The yoke in our refrigerator drive slides on two round rods, so nothing yet stops it from turning about them. Please design a post to do that. Two identical posts go in each machine, 1,000 a year.

Origin: the rod axis on the valve plate's face, z along the rods. The yoke is a hardened, ground steel block, 64 mm wide in x. Its front face lies at y = −7. Its lower edge moves between z = 20.5 and 45.5, and its upper edge between 62.5 and 87.5. The plate has M4 threads, 12 mm deep, at (±28, −12.2), and each post stands on one of them. The crankcase wall is at y = −20.

The load is small. Friction in the drive, up to 25 N acting 3.5 mm off the axis, comes to about 3 N at a post. It rubs 72 strokes a minute in dry helium, without grease. The yoke may turn half a degree at most.

With 3 N of load and no lubricant, rubbing matters more than strength. I choose PEEK, which runs dry against ground steel, and make the post from ground rod, so the running surface comes with the stock. Only the ends are faced and the bore drilled.

The diameter is 10 mm. Centred at y = −12.2, the post's surface lies at −7.2, a gap of 0.2 mm to the yoke. At 28 mm from the axis that lets the yoke turn 0.4 degrees. But the 4.2 mm bore lets the post shift 0.1 mm on its M4 screw, and a gap of 0.3 mm would let the yoke turn 0.6 degrees, which is too much. So hold the yoke square, and keep a 0.2 mm feeler between it and each post while the screw is tightened. Behind, 2.8 mm is left to the crankcase wall.

The post is 62 mm long. When the yoke is at the top of its stroke its lower edge is at 45.5 mm, so 16.5 mm of post still faces it.

A 4.2 mm bore runs right through for a long M4 screw, which clamps the post upright on the plate and stiffens it. Both ends are alike, so it can't be fitted upside down.

The part in CadQuery (millimetres):

```python
"""Yoke guide. The origin is on the post's own axis, at its foot on the valve plate."""

import cadquery as cq

GUIDE_D, GUIDE_BORE, GUIDE_L = 10, 4.2, 62  # two posts keep the yoke from turning on its rods

result = cq.Workplane("XY").circle(GUIDE_D / 2).circle(GUIDE_BORE / 2).extrude(GUIDE_L)
```
